- Three of these stand between the yoke and the end plate of a motor's electromagnetic brake; 9,000 a year.
- Measured from the yoke's face, the space between must hold a 0.2 mm air gap, a 3.8 mm moving armature and a 4 mm friction disc, with the brake applied.
- An M3 screw passes through each one and clamps plate to yoke, on a 21.5 mm radius.
- The armature has 5.3 mm notches that slide along them. It is steel and moves in the coil's field, so it must not stick to them.
- The disc, 37 mm in diameter, may wander 0.5 mm off centre during assembly.
- Braking puts 12 N sideways on each from the armature, and as much from the end plate.

Length is what matters here: 0.2 + 3.8 + 4 = 8.0 mm. An error in it goes straight into the 0.2 mm air gap, so both ends are faced on the lathe and left without chamfers.

Stainless 303 turns well and is practically non-magnetic, so the armature is not drawn sideways onto its guides.

The outside has two diameters. Over the 5 mm next to the yoke it is 5 mm, which leaves 0.3 mm of play in the armature's notches. The armature reaches 4 mm from the yoke, so it has 1 mm left to follow the linings as they wear.

Beside the disc, 5 mm is too thin. On the 21.5 mm radius it stands 0.5 mm clear of the disc's rim, but that holds the disc to 0.5 mm only straight towards a spacer. Between two of them it can wander 1.04 mm, twice what is allowed. The 3 mm next to the end plate are therefore 5.65 mm thick, with a tolerance of +0.02 and nothing below, and stand 0.175 mm clear of a centred disc. This end doesn't enter the notches, so a spacer that is put in upside down shows at once.

The bore is reamed to 3 H7, since play on the screw adds to the disc's. An M3 thread may measure only 2.87 mm over its crests, which lets a spacer shift 0.07 mm. With that the disc can wander 0.5 mm at most, and a centred disc still turns 0.09 mm clear. In a 3.2 mm bore the shift is 0.16 mm, and the disc can wander 0.69 mm.

At its thinner end the spacer has a 1 mm wall, 12.6 mm² of section, to take the clamping force. The 12 N side loads are small beside it.

The model, in build123d:

```python
"""Brake spacer."""

from build123d import *

AIR_GAP = 0.2
ARMATURE_T = 3.8
DISC_T = 4
POST_D = 5  # the armature's notches slide here
LAND_D = 5.65  # +0.02/0; holds the disc within 0.5 of centre, also between two spacers
LAND_L = DISC_T - 1  # the armature has this 1 to follow the linings as they wear
POST_BORE = 3  # reamed H7, so that the spacer shifts little on its M3 screw
POST_L = AIR_GAP + ARMATURE_T + DISC_T


def bevelled(corners):
    """A half section's corners (diameter, z, chamfer) as points (radius, z)."""
    plain, points = [Vector(c[0] / 2, c[1]) for c in corners], []
    for k, (corner, here) in enumerate(zip(corners, plain)):
        beside = (plain[k - 1], plain[(k + 1) % len(plain)])
        points += [here + (p - here).normalized() * corner[2] for p in beside] if corner[2:] else [here]
    return [(p.X, p.Y) for p in points]


def half_section(corners):
    with BuildSketch(Plane.XZ) as sketch:
        with BuildLine():
            Polyline(*bevelled(corners), close=True)
        make_face()
    return sketch.sketch


# z counts from the end plate to the yoke
POST = [(POST_BORE, 0), (LAND_D, 0), (LAND_D, LAND_L), (POST_D, LAND_L), (POST_D, POST_L), (POST_BORE, POST_L)]
corners = POST

with BuildPart() as piece:
    revolve(half_section(corners), Axis.Z)

result = piece.part
```
